- Motor pinion for the last axis of a robot wrist, running in oil at up to 3,000 rpm.
- Datum: the motor's mounting face. Its shaft is 22 mm, with a shoulder at 8 mm, an end at 55 mm, a 6 × 6 × 36 mm key and an M8 thread in the end.
- Mating wheel: module 2, 48 teeth, 20°, on a centre distance of 94 mm, with its teeth from 27 to 47 mm off the datum.
- A 112 mm wheel on the same axis as the mating one begins at 56 mm.
- The motor goes in with the pinion fitted, through a 110 mm bore.
- Torque 11.5 N m, 29 at peak, reversing constantly.
- Yearly need: 400.

Centre distance and module leave 94 − 48 = 46 teeth. The tips are then 96 mm across and pass the 110 mm bore.

At peak the tooth force is 29 / 0.046 = 630 N, which bends a tooth of 20 mm working width at only about 40 MPa. Pitch-line speed is 14.5 m/s and the load keeps reversing, so wear matters more than strength. The gear is hobbed from 16MnCr5 and case-hardened. Its bore is ground afterwards, and then its teeth, true to the bore: hardening warps them too much for a spur gear at this speed.

The teeth run from 26 to 48 mm, 1 mm past the wheel on either side, so small position errors don't narrow the contact. They end 8 mm short of the next wheel.

A 44 mm hub reaches back to the shaft's shoulder. A 40 mm nose goes on to 56 mm, 1 mm past the shaft's end, so a washer and the end screw clamp the pinion and not the shaft. The keyway is broached right through.

CAD program (build123d, mm):

```python
"""J6 pinion."""

import math
from collections import namedtuple
from build123d import *

Turned = namedtuple("Turned", "start outside inside grooves edge", defaults=[(), (), 0.5])  # steps (diameter, up to z); grooves (diameter, from, to)
Spur = namedtuple("Spur", "module teeth start end")
Key = namedtuple("Key", "width height length sunk form", defaults=["A"])  # DIN 6885: form A has round ends, form B bears along its whole length
Motor = namedtuple("Motor", "square corner flange body brake encoder spigot spigot_length circle screw shaft shaft_length shoulder end_screw key key_at")
WAY = {"+X": Vector(1, 0, 0), "-X": Vector(-1, 0, 0), "+Y": Vector(0, 1, 0), "-Y": Vector(0, -1, 0), "+Z": Vector(0, 0, 1), "-Z": Vector(0, 0, -1)}
PITCH = {3: 0.5, 4: 0.7, 5: 0.8, 6: 1, 8: 1.25, 10: 1.5, 12: 1.75, 16: 2, 30: 2}


def evenly(count, first=0):
    return [first + k * 360 / count for k in range(count)]


def polar(radius, angle, centre=(0, 0)):
    return centre[0] + radius * math.cos(math.radians(angle)), centre[1] + radius * math.sin(math.radians(angle))


def corners(u, v, radius=0, centre=(0, 0)):
    return [(centre[0] + a * u, centre[1] + b * v, radius) for a, b in ((-1, -1), (1, -1), (1, 1), (-1, 1))]


def spot(axis, level, point=(0, 0)):
    """A point of a view in space. Views: along X (y, z), along Y (x, z), along Z (x, y)."""
    u, v = point[:2]
    return {"X": (level, u, v), "Y": (u, level, v), "Z": (u, v, level)}[axis[-1]]


O = (0, 0)
BACKLASH = 0.1
KEY_6 = Key(6, 6, 36, 3.5)
WRIST_MOTOR = Motor(130, 22, 12, 130, 60, 42, 110, 5, 145, 8, 22, 55, 8, 8, KEY_6, 32)  # 1.8 kW, 11.5 N m, 29 at peak, 3,000 rpm at most; brake 20 N m
WRIST_MODULE, WHEEL_WIDTH, WRIST_CENTRES = 2, 20, 94
WHEEL_TEETH = {4: 60, 5: 54, 6: 48}  # stepped, so that each pinion slides in past the wheels behind its own
PINION_TEETH = {axis: 2 * WRIST_CENTRES // WRIST_MODULE - teeth for axis, teeth in WHEEL_TEETH.items()}
WHEEL_AT = {4: 872, 5: 902, 6: 931}
WRIST_MOTOR_FACE = 978


def tip(module, teeth):
    return module * (teeth + 2)


WHEEL_TIP, PINION_TIP = ({axis: tip(WRIST_MODULE, count) for axis, count in teeth.items()} for teeth in (WHEEL_TEETH, PINION_TEETH))
PINION_SPUR = {axis: Spur(WRIST_MODULE, PINION_TEETH[axis], WRIST_MOTOR_FACE - at - WHEEL_WIDTH - 1, WRIST_MOTOR_FACE - at + 1) for axis, at in WHEEL_AT.items()}
PINION_FLOOR = WRIST_MOTOR.shaft_length + 1
PINION_BLANK = {axis: Turned(WRIST_MOTOR.shoulder, [(44, PINION_SPUR[axis].start), (PINION_TIP[axis], PINION_SPUR[axis].end)], [(WRIST_MOTOR.shaft, PINION_FLOOR), (32, PINION_SPUR[axis].end)], edge=0.3) for axis in (4, 5)}
PINION_BLANK[6] = Turned(WRIST_MOTOR.shoulder, [(44, PINION_SPUR[6].start), (PINION_TIP[6], PINION_SPUR[6].end), (40, PINION_FLOOR)], [(WRIST_MOTOR.shaft, PINION_FLOOR)], edge=0.3)


def rounded_corners(points):
    """For each corner of an outline: where its arc starts, its middle and its end."""
    flat = [Vector(*point[:2]) for point in points]
    arcs = []
    for before, corner, after, point in zip(flat[-1:] + flat[:-1], flat, flat[1:] + flat[:1], points):
        radius = point[2] if len(point) > 2 else 0
        back, on = (before - corner).normalized(), (after - corner).normalized()
        half = math.radians(back.get_angle(on)) / 2
        reach = radius / math.tan(half)
        arcs.append((corner + back * reach, corner + (back + on).normalized() * (radius / math.sin(half) - radius), corner + on * reach) if radius else (corner, corner, corner))
    return arcs


def outline(points):
    """A sketch of lines and tangent arcs."""
    arcs = rounded_corners(points)
    with BuildSketch() as sketch:
        with BuildLine():
            for (start, middle, end), (following, _, _) in zip(arcs, arcs[1:] + arcs[:1]):
                if (end - start).length > 1e-6:
                    ThreePointArc(start, middle, end)
                if (following - end).length > 1e-6:
                    Line(end, following)
        make_face()
    return sketch.sketch.face()


def view(axis, level):
    return {"X": Plane.YZ.offset(level), "Y": Plane.XZ.offset(-level), "Z": Plane.XY.offset(level)}[axis[-1]]


def facing(way, origin):
    """A plane whose z is that way, with x along the first direction of the view."""
    if isinstance(way, str):
        return Plane(origin, x_dir=(0, 1, 0) if way[1] == "X" else (1, 0, 0), z_dir=WAY[way])
    return Plane(origin, x_dir=(0, 1, 0), z_dir=way)


def slab(axis, points, start, end, draft=0, edge=0):
    """An outline extruded from one level to another, with draft, its far edge rounded."""
    way = WAY["+" + axis] * math.copysign(1, end - start)
    with BuildPart() as part:
        face = view(axis, start) * outline(points)
        extrude(face if face.normal_at().dot(way) > 0 else -face, abs(end - start), taper=draft)
        if edge:
            fillet(part.faces().sort_by(Axis((0, 0, 0), way))[-1].edges(), edge)
    return part.part


def spun(axis, profile, centre=O):
    """A profile of (radius, level) revolved about an axis."""
    with BuildPart() as part:
        revolve(Plane.XZ * outline(profile), Axis.Z)
    return facing("+" + axis, spot(axis, 0, centre)) * part.part


def ring(inner, outer, start, end):
    return spun("Z", [(inner / 2, start), (outer / 2, start), (outer / 2, end), (inner / 2, end)])


def drill_size(feature):
    """Diameter and full depth of the drill that opens a hole."""
    if feature.kind == "tap":
        pitch = feature.fine or PITCH[feature.d]
        return round(feature.d - pitch + 0.001, 1), feature.depth + 2 * pitch
    return (round(feature.d - 0.15, 2), feature.depth + 0.5) if feature.kind == "ream" else (feature.d, feature.depth)


def hole_cutters(features):
    cutters = []
    for feature in features:
        d, depth = drill_size(feature)
        point = 0 if feature.kind == "counterbore" else d / 2 / math.tan(math.radians(70 if d < 25 else 59))
        widened = [(feature.d / 2, -feature.depth), (d / 2, -feature.depth)] if d < feature.d else []
        cutter = spun("Z", [(0, 0), (feature.d / 2, 0), *widened, (d / 2, -depth), (0, -depth - point)])
        cutters += [facing(feature.way, at) * cutter for at in feature.points]
    return cutters


def contour(turned, inside=False):
    """The (radius, z) line of a turned piece's outside or bore, with a lead-in chamfer on every proud corner."""
    steps, sign, line, z = turned.inside if inside else turned.outside, -1 if inside else 1, [], turned.start
    for k, (d, end) in enumerate(steps):
        proud = [not 0 <= n < len(steps) or sign * (d - steps[n][0]) > 4 * turned.edge for n in (k - 1, k + 1)]
        line += [(d / 2 - sign * turned.edge, z), (d / 2, z + turned.edge)] if proud[0] else [(d / 2, z)]
        line += [(d / 2, end - turned.edge), (d / 2 - sign * turned.edge, end)] if proud[1] else [(d / 2, end)]
        z = end
    return line


def turned_piece(turned, drilled=(), keys=()):
    outside = contour(turned)
    bore = contour(turned, inside=True) or [(0, turned.start), (0, outside[-1][1])]
    with BuildPart() as part:
        revolve(Plane.XZ * outline(outside + bore[::-1]), Axis.Z)
        for d, start, end in turned.grooves:
            add(ring(d, diameter_at(turned, (start + end) / 2), start, end), mode=Mode.SUBTRACT)
        for key, z in keys:
            with BuildSketch(Plane.YZ.offset(round(diameter_at(turned, z)) / 2 - key.sunk)):
                with Locations((0, z)):
                    SlotOverall(keyseat_length(key), key.width, rotation=90)
            extrude(amount=key.height, mode=Mode.SUBTRACT)
        if drilled:
            add(hole_cutters(drilled), mode=Mode.SUBTRACT)
    return part.part


def diameter_at(turned, z):
    return next(d for d, end in turned.outside if z <= end)


def keyseat_length(key):
    return key.length if key.form == "A" else key.length + key.width


def keyway_reach(bore, key):
    return bore / 2 + key.height - key.sunk + 0.3


def keyway(bore, key, start, end):
    return slab("Z", corners(keyway_reach(bore, key) / 2, key.width / 2, 0, (keyway_reach(bore, key) / 2, 0)), start, end)


def flank(module, teeth):
    """(radius, half angle of the tooth) from root to tip of a 20 degree involute."""
    pitch = module * teeth / 2
    base, root = pitch * math.cos(math.radians(20)), pitch - 1.25 * module
    involute = lambda r: math.tan(math.acos(min(base / r, 1))) - math.acos(min(base / r, 1))
    radii = [root + k * (pitch + module - root) / 5 for k in range(6)]
    return [(r, math.degrees((math.pi * module / 2 - BACKLASH) / (2 * pitch) + involute(pitch) - involute(r))) for r in radii]


def toothed(teeth, side):
    """A sketch of a wheel with a tooth on +x."""
    rising, falling = [polar(r, -a) for r, a in side], [polar(r, a) for r, a in side[::-1]]
    with BuildLine() as tooth:
        Spline(*rising)
        Line(rising[-1], falling[0])
        Spline(*falling)
        Line(falling[-1], polar(side[0][0], 360 / teeth - side[0][1]))
    return Face(Wire([edge.rotate(Axis.Z, angle) for angle in evenly(teeth) for edge in tooth.edges()]))


blank = PINION_BLANK[6]
spur = PINION_SPUR[6]
key = WRIST_MOTOR.key
drilled = ()

rim = spur.module * (spur.teeth - 3)
with BuildPart() as part:
    with BuildSketch(Plane.XY.offset(spur.start)):
        add(toothed(spur.teeth, flank(spur.module, spur.teeth)))
        Circle(rim / 2 - 1, mode=Mode.SUBTRACT)
    extrude(amount=spur.end - spur.start)
    add(turned_piece(blank._replace(outside=[(min(d, rim), end) for d, end in blank.outside]), drilled))
    if key:
        add(keyway(blank.inside[0][0], key, blank.start, blank.inside[0][1]), mode=Mode.SUBTRACT)

result = part.part
```
